An energy chain with vacuum hoses stands in an upright loop on a gantry carriage. One leg is fixed and the other moves with the lifting mast. Each leg needs a support that stands on the carriage's shelf and keeps it from swaying when the carriage brakes at 5.5 m/s2; one design should serve both.

The chain is 220 mm wide and 60 mm deep, and the legs' centres are 310 mm apart. The loop's centre moves between 0.08 and 1.13 m above the shelf. The fixed leg's end bolts on with two M8 screws, 90 mm to each side of the middle and 45 mm above the shelf. A flat tie with M4 screws joins the two supports near the top. Twelve machines a year, 24 pieces.

A chain leg has to be held on three sides and left open toward the other leg, so a channel suits it. It is 4 mm S235 sheet, laser-cut and folded twice, 620 mm tall, which covers more than half of the highest leg.

The channel is 234 mm wide outside and 226 mm inside, so the 220 mm chain has 3 mm of play on each side. The sides are 90 mm deep. With the chain against the back they reach 26 mm past it, so it cannot sway out.

Two 9 mm holes in the back, 45 mm up, take the fixed leg's end screws. The support for the moving leg has them too, and they stay empty there, which saves a second drawing. Each side has an M4 thread 105 mm below the top for the tie. The lower end is welded to the shelf.

CAD program (CadQuery, mm):

```python
"""Far chain guide, drawn lying on its back: x runs up from the shelf, and z from the back toward the other leg."""

import cadquery as cq

SHELF_Z = 3440
CHAIN_END = 70
CHAIN_SCREW_Y = 90
CHAIN_GUIDE = (234, 90)
CHAIN_GUIDE_T = 4
TIE_DROP = 105
SIDES = {
    "Near": dict(guide_top=4160),
    "Far": dict(guide_top=4060),
}
CLEAR = {4: 4.5, 5: 5.5, 6: 6.6, 8: 9, 10: 11, 12: 13.5, 14: 15.5, 16: 17.5, 20: 22}


def channel(width, leg, t, length):
    """Sheet bent to a U, with an inside radius of one thickness: web on z = 0, length along x."""
    outside = (
        cq.Workplane("XY")
        .box(length, width, leg, centered=(False, True, False))
        .faces("<Z").edges("|X").fillet(2 * t)
    )
    inside = (
        cq.Workplane("XY", origin=(0, 0, t))
        .box(length, width - 2 * t, leg, centered=(False, True, False))
        .faces("<Z").edges("|X").fillet(t)
    )
    return outside.cut(inside)


FIXED_END_Z = SHELF_Z + 10
TIE_HOLE = 50  # from the back of a chain guide
side = "Far"

length, t = SIDES[side]["guide_top"] - SHELF_Z, CHAIN_GUIDE_T
guide = (
    channel(*CHAIN_GUIDE, t, length)
    .copyWorkplane(cq.Workplane("XY"))
    .pushPoints([(FIXED_END_Z - SHELF_Z + CHAIN_END / 2, s * CHAIN_SCREW_Y) for s in (-1, 1)])
    .circle(CLEAR[8] / 2)
    .cutBlind(t)
    .copyWorkplane(cq.Workplane("XZ", origin=(0, CHAIN_GUIDE[0] / 2, 0)))
    .pushPoints([(length - TIE_DROP, TIE_HOLE)])
    .circle(4 / 2)
    .cutBlind(CHAIN_GUIDE[0])
)

result = guide
```
